The two posts of a workshop press need a tie at floor level that sets their distance and stops the feet from splaying. The pressing force does not pass through it; it sees knocks and the drag of moving the press.

- The posts are UPN 80 channels, open towards each other and 600 mm over their webs. The webs are 6 mm thick, so their inner faces are 588 mm apart, with 61 mm clear between the flanges at the web.
- Each web has two holes for M10 bolts, 26 mm apart and 25 mm above the floor. The nuts sit on 20 mm washers on the tie's side.
- Long shafts hang down between the posts, so stay under 50 mm above the floor.
- The press must stand on its feet, not on this part.
- 3,000 a year, at the lowest cost.

With so little load, a mild steel strap 50 x 3 mm is enough. Both ends are bent up to lie flat against the webs, so the strap needs no welded lugs. It is 588 mm over its ends, which fills the room between the 6 mm webs. A strap of 585 mm would be 3 mm short, and the bolts would pull the posts' feet together by that much. At 50 mm wide it passes between the flanges with 5.5 mm to spare on each side. Its edges ride about 0.2 mm up the channels' 8 mm root radii, and the bolts pull that flat.

The 11 mm holes are 21 mm above the strap's underside. With the bolts 25 mm up, that holds the strap 4 mm off the floor, so the feet carry the press. The ends rise 36 mm, which puts their tops 40 mm above the floor.

The inside bend radius is one thickness, 3 mm. The bend ends 6 mm up and the washer starts at 11 mm, so the washer lies on flat metal. The holes are drilled after bending, which keeps their height true to the back. Powder coat finishes it.

The model, in CadQuery:

```python
"""Spreader: the tie between the posts. Z counts from the strap's underside, 4 mm above the floor."""

import cadquery as cq

WIDTH = 600
CHANNEL_WEB = 6  # the posts are UPN 80; the strap's ends lie against their webs
FOOT_LEG = 40
FOOT_HOLE, FOOT_PITCH, FOOT_BOLT_Z = 11, 26, 25
SHEET = 3  # bent at an inside radius of one thickness
SPREADER_WIDTH, SPREADER_Z = 50, 4
SPREADER_LENGTH, SPREADER_RISE = WIDTH - 2 * CHANNEL_WEB, FOOT_LEG - SPREADER_Z


def bent_u(width, rise, sheet, length):
    """A strip bent to a U, its back on XY and its legs up."""
    inside = (
        cq.Workplane("XY", origin=(0, 0, sheet))
        .box(width - 2 * sheet, length, rise, centered=(True, True, False))
        .edges("|Y and <Z")
        .fillet(sheet)
    )
    return (
        cq.Workplane("XY")
        .box(width, length, rise, centered=(True, True, False))
        .edges("|Y and <Z")
        .fillet(2 * sheet)
        .cut(inside)
    )


holes = (
    cq.Workplane("YZ", origin=(0, 0, FOOT_BOLT_Z - SPREADER_Z))
    .rarray(FOOT_PITCH, 1, 2, 1)
    .circle(FOOT_HOLE / 2)
    .extrude(WIDTH / 2, both=True)
)

result = bent_u(SPREADER_LENGTH, SPREADER_RISE, SHEET, SPREADER_WIDTH).cut(holes)
```
